The cap closes the warm upper end of a refrigerator's phenolic displacer, links it to the drive rod and carries the seal that makes helium go through the regenerator below. Taking the displacer's top face as zero, an M62 x 2 thread reaches 13 mm down to a porous disc 60 mm across, the 9.95 mm rod ends at +1 mm with a 5.1 mm cross hole at +11 mm for a 5 x 50 mm pin that reaches 15 mm to one side of the axis and 35 mm to the other, and the crankcase comes within 18.5 mm at the top of the stroke. Just above zero sit two split rings, 76 mm outside, 72 inside and 2.4 high, with a 0.5 mm spring strip behind them; the cylinder bore is 76 mm, the rod pushes and pulls with up to 250 N 72 times a minute, and 400 caps are needed a year.

Rod, seal and gas all meet at this end, and one turned piece of phenolic laminate serves them. It has the displacer's own material, so both grow alike at the thread, which is secured with epoxy.

A 70.5 mm seat, 5 mm high, forms the ring groove together with the displacer's end face. The groove is open until the cap is screwed down, so strip and rings slip on from below. They fill 4.8 mm of the height and stay free to move.

The pin sits in the middle of the 12 mm flange. Even if its shorter side, which bears over 9.9 mm, took the whole load, the pressure would be 250 N / (5 × 9.9 mm) = 5 N/mm², which laminate stands easily. The rod's socket is 10.2 mm wide and leaves the rod a little freedom to find its line.

Four 6 mm gas holes stand at 45 degrees to the pin and so miss it. They end in a 50 mm recess, 2 mm deep, which spreads the gas over the porous disc. The top is 17 mm up, 1.5 mm short of the crankcase.

CAD program (FreeCAD, mm):

```python
"""Displacer cap."""

from math import cos, radians, sin

import FreeCAD as App
import Part
from FreeCAD import Vector

M62F = (62, 2)
BORE_1 = 76
PLAY_1 = 0.3
CAP_T = 12
CAP_PLUG = 13
PLENUM = 2
RING_W = 5
RING_ROOM = 5.5
PLENUM_1 = 50
GAS_D = 6
GAS_PCD = 40
PIN_D = 5
ROD_SOCKET = 16
ROD_D = 10


def polar(r, angle):
    return r * cos(radians(angle)), r * sin(radians(angle))


def circle_of(pcd, n, start=0):
    return [polar(pcd / 2, start + 360 * k / n) for k in range(n)]


GAS_HOLES = circle_of(GAS_PCD, 4, 45)


def barrel(z, *steps):
    """Round steps upward from z, each given as (diameter, height where it ends)."""
    parts = []
    for d, end in steps:
        parts.append(Part.makeCylinder(d / 2, end - z, Vector(0, 0, z)))
        z = end
    return parts[0].multiFuse(parts[1:]).removeSplitter()


def bevel(shape, size, *rims):
    """Chamfers the round edges given as (diameter, z)."""
    rounds = [e for e in shape.Edges if isinstance(e.Curve, Part.Circle)]
    return shape.makeChamfer(size, [
        e for e in rounds
        if any(abs(2 * e.Curve.Radius - d) + abs(e.Curve.Center.z - z) < 0.001 for d, z in rims)
    ])


top = RING_W + CAP_T
cap = barrel(-CAP_PLUG, (M62F[0], -4), (59, 0), (BORE_1 - RING_ROOM, RING_W), (BORE_1 - PLAY_1, top))
cap = bevel(cap, 1.3, (M62F[0], -CAP_PLUG))

plenum = Part.makeCylinder(PLENUM_1 / 2, PLENUM, Vector(0, 0, -CAP_PLUG))
rod_socket = Part.makeCylinder((ROD_D + 0.2) / 2, ROD_SOCKET + 1, Vector(0, 0, top - ROD_SOCKET - 1))
gas_holes = [Part.makeCylinder(GAS_D / 2, top + CAP_PLUG, Vector(x, y, -CAP_PLUG)) for x, y in GAS_HOLES]
pin_hole = Part.makeCylinder(PIN_D / 2, BORE_1, Vector(-BORE_1 / 2, 0, top - CAP_T / 2), Vector(1, 0, 0))

for tool in [plenum, rod_socket, *gas_holes, pin_hole]:
    cap = cap.cut(tool)

result = cap
Part.show(result)
```
